The horn turns a servo's rotation into the push and pull of a helicopter's control rods. Heights are from the top of the servo's spline.

- Spline: 20 teeth, 3.9 mm over the tips and 3.5 mm at the roots, free for 2.8 mm below its top. The case begins 2.9 mm below.
- Fixing: an M2 × 5 screw through a 0.3 mm washer, 4.5 mm across, into the spline's end. At least 2 mm of thread must engage.
- Rods: 1 mm holes on both sides of the axis, at radii of 12.5, 10.5, 8.5 and 6.5 mm.
- Load: 20.4 N at the outermost hole at stall, in either direction; 5.4 N lasting.
- No play on the spline; removable by hand for gear changes.
- Vibration, −10 to 50 °C.
- 40,000 a year.

Nylon suits a part that must grip a metal spline and come off again. PA6 is tough, and moulding forms the fine socket at no extra cost per piece.

The socket is 2.1 mm deep and 0.04 mm tight, which removes the play. Between the lead-ins about 1.45 mm engages fully. At stall the tooth flanks carry 255 / 1.85 = 138 N over 5.8 mm², or 24 MPa.

The top stands 1.9 mm above the spline. With the washer that leaves 2.8 mm of the screw in the spline, about 2.2 mm of it in full thread.

Both arms are 1.8 mm thick and taper from the 6 mm hub to tips of R1.9. At the hub's edge the outer hole's load gives 20.4 × 9.5 = 194 N mm, about 21 MPa. Beyond that hole 1.6 mm of nylon remains. An R0.5 blend joins the arms to the hub, whose foot clears the case by 0.8 mm.

The model, in build123d:

```python
"""Horn. The hub's foot lies on z = 0 and the spline's top at z = 2.1; SPLINE_TOP_Z, HORN_Z and HORN_TOP_Z are heights above the servo's underside."""

from math import asin, cos, pi, sin
from build123d import *

SPLINE_D, SPLINE_ROOT_D, SPLINE_TEETH = 3.9, 3.5, 20  # the 20-tooth micro servo spline
SPLINE_TOP_Z = 30
HORN_Z, HORN_TOP_Z, HORN_HUB_D = 27.9, 31.9, 6
HORN_SPAN, HORN_TIP_R, HORN_T = 29.2, 1.9, 1.8
HORN_HOLE_D, HORN_HOLE_PITCH, HORN_HOLES, HORN_REACH = 1, 2, 4, 12.5
HORN_BLEND_R = 0.5
HORN_SCREW_HOLE_D = 2.2
HORN_GRIP = 0.04
ON_BASE = (Align.CENTER, Align.CENTER, Align.MIN)


def level(z):
    return Plane.XY.offset(z)


def polar(r, angle):
    return r * cos(angle), r * sin(angle)


def spline_outline(z, play=0):
    pitch = 2 * pi / SPLINE_TEETH
    corners = [(SPLINE_ROOT_D, -0.4), (SPLINE_D, -0.12), (SPLINE_D, 0.12), (SPLINE_ROOT_D, 0.4)]
    with BuildSketch(level(z)) as outline:
        Polygon(*[polar((d + play) / 2, (k + part) * pitch) for k in range(SPLINE_TEETH) for d, part in corners], align=None)
    return outline.sketch


height, tip_y, hub_r = HORN_TOP_Z - HORN_Z, HORN_SPAN / 2 - HORN_TIP_R, HORN_HUB_D / 2
lean, under = asin((hub_r - HORN_TIP_R) / tip_y), height - HORN_T
root, tip = polar(hub_r, lean), (Vector(0, tip_y) + Vector(polar(HORN_TIP_R, lean)))
with BuildPart() as horn:
    with BuildSketch(level(height)):
        with BuildLine():
            RadiusArc((hub_r, 0), root, -hub_r)
            Line(root, tip)
            RadiusArc(tip, (0, HORN_SPAN / 2), -HORN_TIP_R)
            mirror(about=Plane.YZ)
            mirror(about=Plane.XZ)
        make_face()
    extrude(amount=height, dir=(0, 0, -1))
    fillet(horn.edges().group_by(Axis.Z)[-1], 0.35)
    # Under the arms stands the hub, which blends into them
    with BuildSketch(Plane.XZ) as below:
        Polygon((hub_r - 0.2, 0), (HORN_SPAN, 0), (HORN_SPAN, under), (hub_r - 0.05, under), (hub_r - 0.05, 0.15), align=None)
        fillet(below.vertices().group_by(Axis.Y)[-1].sort_by(Axis.X)[0], HORN_BLEND_R)
    revolve(axis=Axis.Z, mode=Mode.SUBTRACT)
    # Socket for the 20-tooth spline, a push fit with a lead-in
    extrude(spline_outline(0, -HORN_GRIP), SPLINE_TOP_Z - HORN_Z, mode=Mode.SUBTRACT)
    Cone(SPLINE_D / 2 + 0.1, SPLINE_ROOT_D / 2 - 0.05, 0.35, align=ON_BASE, mode=Mode.SUBTRACT)
    Hole(HORN_SCREW_HOLE_D / 2)
    # Holes for the pushrod
    with Locations(*[(0, side * (HORN_REACH - k * HORN_HOLE_PITCH)) for side in (-1, 1) for k in range(HORN_HOLES)]):
        Hole(HORN_HOLE_D / 2)

result = horn.part
```
